This is the main body of an underwater search vehicle's electronics cabin, under 1.5 MPa of water; 1,500 are needed a year. Stations run forward from its aft rim: a battery nose of 107.8 mm diameter enters by 14.5 mm, held by two side locks (M10 x 1) at 7.5 mm, and at 84 mm a front shell of 120 mm outside and 114 mm seal bore pushes aft with 15.3 kN. Four 6.35 mm rails pass at 65 mm radius, 23.5 degrees either side of vertical, above and below; round boards of 102 mm stand on four M3 posts at 46 mm radius on the diagonals. M10 lead sockets sit on the diagonals at 35 and 65 mm and on both sides at 65 mm; above are M12 (35 mm) and M20 (65 mm) ports, the M20 with a 22 x 1.5 mm O-ring in a groove of the housing, below M12 (35 mm) and M10 (65 mm), and a 16 mm power plug, centred from aft by an 18 mm pilot 1.3 mm long, and an M10 valve pass through the wall behind the boards.

Pressure, many sealed ports and heat from the boards call for solid aluminium. It is turned from bar, since a casting's pores could leak, then milled and anodised.

- **Rear wall:** 6 mm thick. As a clamped plate of 53.5 mm radius it carries 0.75 × 1.5 × (53.5/6)² = 89 MPa, and about 150 MPa if its edge were free. The alloy yields near 275 MPa, but the plug's hole adds stress, so a pressure test must prove the wall.
- **Ports:** flat seats are milled 55.5 mm from the axis, so that each socket's O-ring has a plane seat. They leave 4 mm over the bore of 51.5 mm radius, and 2 mm at the inner grooves that save mass.
- **Seam:** the flats stop short of a 2 mm flange of full diameter, which takes the shell's thrust all round. Ahead of it, two grooves squeeze 2 mm cord by a fifth.
- **Rails:** four eyes, 8 mm thick and bored 6.5 mm, each have a cross hole for a locating stud.
- **Boards:** four lugs in the mouth take the posts.
- **Skirt:** a notch below and a hole above let it flood and drain.

CAD program (build123d, mm):

```python
"""Centre housing. Z runs forward along the axis and Y up; the aft rim lies at Z = 10, so a station is Z less 10."""

from math import atan2, copysign, cos, degrees, hypot, radians, sin, sqrt, tan
from build123d import *

HULL_R = 60
JOINT_Z = 10
SEAM_Z = 94
WAIST_R = 58.5
CABIN_R = 51.5
SKIRT_R = 54
SEAL_R = 57
WAIST_Z, WAIST_TAPER, SEAM_EDGE = (30, SEAM_Z - 2), 4, 0.4  # the flange between waist and seam takes the water's thrust on the front shell
WALL_Z, LEDGE_Z, LEDGE_R, SPIGOT_END = (25, 31), (94, 101), 42.5, 108  # WALL_Z holds the rear wall's two faces
CABIN_RECESSES = [(53.5, z, z + 5) for z in (WALL_Z[1], 55, LEDGE_Z[0] - 5)]
GROOVE_W, GROOVE_DEPTH, SEAL_PLAY = 2.7, 1.6, 0.05  # for O-rings of 2 mm cord, squeezed by a fifth
CABIN_GROOVES = (98.5, 103)
PAD_R, PAD_W, PAD_Z, PORT_Z = 55.5, 28, (31, WAIST_Z[1] - 0.5), (45, 75)
SEAT_W, SEAT_DEPTH = 19, 0.6  # the sunk seat of each pair of lead sockets on the diagonals
ENTRY_D = 10
SOCKET_D = 12
CARD_D = 20
POWER_D = 16
PLUG_PILOT_D = 18
POWER_PILOT_L = 1.5
DIAGONALS = (45, 135, 225, 315)  # angles about the hull, from port over the top
PORTS = [*((a, z, ENTRY_D) for a in DIAGONALS for z in PORT_Z), *((a, PORT_Z[1], ENTRY_D) for a in (0, 180, 270)),
         (90, PORT_Z[0], SOCKET_D), (270, PORT_Z[0], SOCKET_D), (90, PORT_Z[1], CARD_D)]
CARD_SEAT_R = (10.9, 12.9)
CARD_SEAT_DEPTH = 1.2
LOCK_Z, LOCK_SEAT, LOCK_SPOT_D = 17.5, 59, 12.7
PAD_CORNER = 7.6
CABIN_VALVE_AT = (0, 27)  # in the rear wall
DRAIN_W, DRAIN_Z = 11, JOINT_Z + 1  # the notch in the skirt's rim, at the bottom, floods and drains the battery joint
AIR_HOLE_D = 3  # on top of the skirt, at the locks' station
RAIL_R = 65
RAIL_ANGLE = 23.5
RAILS = [(i * RAIL_R * sin(radians(RAIL_ANGLE)), j * RAIL_R * cos(radians(RAIL_ANGLE))) for j in (1, -1) for i in (1, -1)]
EYE_Z = (12, 20)
EYE_R = 4.6
EYE_FILLET = 3.3
EYE_BORE = 6.5
STUD_HOLE = 3.1
STUD_Z = sum(EYE_Z) / 2
DRAFT = 1
POST_R = 46
POSTS = [(POST_R * cos(radians(a)), POST_R * sin(radians(a))) for a in DIAGONALS]


def outline(points, plane=Plane.XY):
    """A face bounded by lines and arcs; a positive radius turns left."""
    edges = []
    for a, b in zip(points[-1:] + points, points):
        start, end = Vector(a[:2]), Vector(b[:2])
        chord = end - start
        if len(b) == 3:
            rise = copysign(abs(b[2]) - sqrt(max(b[2] ** 2 - chord.length ** 2 / 4, 0)), b[2])
            edges.append(Edge.make_three_point_arc(start, (start + end) / 2 + Vector(chord.Y, -chord.X).normalized() * rise, end))
        elif chord.length > 1e-6:
            edges.append(Edge.make_line(start, end))
    face = Face(Wire(edges))
    return plane * (face if face.normal_at().Z > 0 else -face)


def backward(points):
    """The same run of lines and arcs, from its other end."""
    return [(*p[:2], *(-r for r in after[2:])) for p, after in zip(points, points[1:] + [()])][::-1]


def section(outside, inside=None):
    """Half the section of a turned piece."""
    return outline(outside + backward(inside or [(0, outside[0][1]), (0, outside[-1][1])]), Plane.XZ)


def peg(x, y, radius, start, end, draft=DRAFT):
    """A round boss or core pin along Z that has its radius at start and grows toward end by the draft."""
    length = abs(end - start)
    plane = Plane((x, y, start), x_dir=(1, 0, 0), z_dir=(0, 0, end - start))
    return Solid.make_cone(radius, radius + length * tan(radians(draft)), length, plane) if draft else Solid.make_cylinder(radius, length, plane)


def polar(radius, angle):
    return radius * cos(radians(angle)), radius * sin(radians(angle))


def port(angle, z, radius=PAD_R):
    """A plane on the hull's side that looks outward, its X along the hull."""
    return Plane((*polar(radius, angle), z), x_dir=(0, 0, 1), z_dir=(*polar(1, angle), 0))


def bush(outer, inner, start, end, edge=0.3):
    """The profile of a ring or disc with broken edges."""
    return ([(outer - edge, start), (outer, start + edge), (outer, end - edge), (outer - edge, end)],
            [(inner + edge, start), (inner, start + edge), (inner, end - edge), (inner + edge, end)] if inner else None)


def recess(radius, root, start, end):
    """A square groove in a profile."""
    return [(radius, start), (root, start), (root, end), (radius, end)]


def grooved(radius, root, starts):
    return [p for z in starts for p in recess(radius, root, z, z + GROOVE_W)]


SPIGOT_R, FLANGE_R = SEAL_R - SEAL_PLAY, RAIL_R + EYE_R + 0.1
PLUG_PILOT_Z = WALL_Z[0] + POWER_PILOT_L
HOUSING = ([(HULL_R - 0.5, JOINT_Z), (HULL_R, JOINT_Z + 0.5), (HULL_R, EYE_Z[0]), (FLANGE_R, EYE_Z[0]), (FLANGE_R, EYE_Z[1]), (HULL_R, EYE_Z[1]), (HULL_R, WAIST_Z[0] - WAIST_TAPER),
            *[(WAIST_R, z) for z in WAIST_Z], *bush(HULL_R, 0, WAIST_Z[1], SEAM_Z, SEAM_EDGE)[0],
            (SPIGOT_R, SEAM_Z), *grooved(SPIGOT_R, SEAL_R - GROOVE_DEPTH, CABIN_GROOVES), (SPIGOT_R, SPIGOT_END - 1.5), (SPIGOT_R - 0.6, SPIGOT_END)],
           [(SKIRT_R + 0.8, JOINT_Z), (SKIRT_R, JOINT_Z + 0.8), (SKIRT_R, WALL_Z[0]), (PLUG_PILOT_D / 2, WALL_Z[0]), *[(d / 2, PLUG_PILOT_Z) for d in (PLUG_PILOT_D, POWER_D)], (POWER_D / 2, WALL_Z[1]),
            *[p for groove in CABIN_RECESSES for p in recess(CABIN_R, *groove)][1:-1],
            (LEDGE_R, LEDGE_Z[0]), (LEDGE_R, LEDGE_Z[1]), (53.5, LEDGE_Z[1]), (53.5, SPIGOT_END - 0.5), (54, SPIGOT_END)])


def eye_outline():
    """The hull's round with the four eyes for the rails."""
    with BuildSketch(mode=Mode.PRIVATE) as plan:
        Circle(HULL_R + 0.05)
        for x, y in RAILS:
            with Locations((x * (RAIL_R - 5) / RAIL_R, y * (RAIL_R - 5) / RAIL_R)):
                SlotCenterToCenter(10, 2 * EYE_R, rotation=degrees(atan2(y, x)))
        fillet(plan.vertices().filter_by(lambda v: abs(v.Y) > 40 and hypot(v.X, v.Y) < HULL_R + 1), EYE_FILLET)
    return plan.face()


def ledge_opening():
    """The cabin's mouth with the four lugs that carry the boards."""
    with BuildSketch(mode=Mode.PRIVATE) as plan:
        Circle(CABIN_R - 0.05)
        with PolarLocations(POST_R + 2.5, len(POSTS), DIAGONALS[0]):
            Circle(POST_R + 2.3 - LEDGE_R, mode=Mode.SUBTRACT)
        fillet(plan.vertices().filter_by(lambda v: abs(v.Y) > 5 and hypot(v.X, v.Y) > CABIN_R - 1), 5.5)
    return plan.face()


def pad_outline():
    with BuildSketch(mode=Mode.PRIVATE) as pad:
        length = PAD_Z[1] - PAD_Z[0]
        with Locations((PAD_W / 4, 0)):
            Rectangle(length - PAD_W / 2, PAD_W)
        fillet(pad.vertices().group_by(Axis.X)[-1], PAD_CORNER)  # it ends square at the seam's flange, with the mill's corners
        with Locations(((PAD_W - length) / 2, 0)):
            Circle(PAD_W / 2)
    return pad.face()


with BuildPart() as housing:
    revolve(section(*HOUSING), Axis.Z)
    extrude(eye_outline(), amount=SPIGOT_END + 1, mode=Mode.INTERSECT)
    for angle in range(0, 360, 45):
        extrude(port(angle, sum(PAD_Z) / 2, PAD_R + SEAT_DEPTH * (angle in DIAGONALS)) * pad_outline(), amount=6, mode=Mode.SUBTRACT)
    with BuildSketch(*[port(angle, sum(PORT_Z) / 2) for angle in DIAGONALS]):
        SlotCenterToCenter(PORT_Z[1] - PORT_Z[0], SEAT_W)
    extrude(amount=2, mode=Mode.SUBTRACT)
    add([peg(*CABIN_VALVE_AT, ENTRY_D / 2, *WALL_Z, 0), port(90, LOCK_Z, HULL_R) * peg(0, 0, AIR_HOLE_D / 2, 1, -7, 0)], mode=Mode.SUBTRACT)
    add([port(angle, z) * peg(0, 0, d / 2, 1, -7, 0) for angle, z, d in PORTS], mode=Mode.SUBTRACT)
    with BuildSketch(port(90, PORT_Z[1])):
        Circle(CARD_SEAT_R[1])
        Circle(CARD_SEAT_R[0], mode=Mode.SUBTRACT)
    extrude(amount=-CARD_SEAT_DEPTH, mode=Mode.SUBTRACT)
    extrude(Pos(0, 0, LEDGE_Z[0]) * ledge_opening(), amount=LEDGE_Z[1] - LEDGE_Z[0], mode=Mode.SUBTRACT)
    for angle in (0, 180):
        add([port(angle, LOCK_Z, LOCK_SEAT) * hole for hole in (peg(0, 0, LOCK_SPOT_D / 2, 0, 3, 0), peg(0, 0, ENTRY_D / 2, 1, -7, 0))], mode=Mode.SUBTRACT)
    with BuildSketch(port(270, JOINT_Z, SKIRT_R - 1)):
        SlotCenterToCenter(2 * (DRAIN_Z - JOINT_Z), DRAIN_W)
    extrude(amount=HULL_R - SKIRT_R + 2, mode=Mode.SUBTRACT)
    add([peg(x, y, EYE_BORE / 2, *EYE_Z, 0) for x, y in RAILS] + [peg(x, y, 1.5, *LEDGE_Z, 0) for x, y in POSTS], mode=Mode.SUBTRACT)
    add([Plane((x, y, STUD_Z), z_dir=(0, y, 0)) * peg(0, 0, STUD_HOLE / 2, 0, EYE_R + 1, 0) for x, y in RAILS], mode=Mode.SUBTRACT)

result = housing.part
```
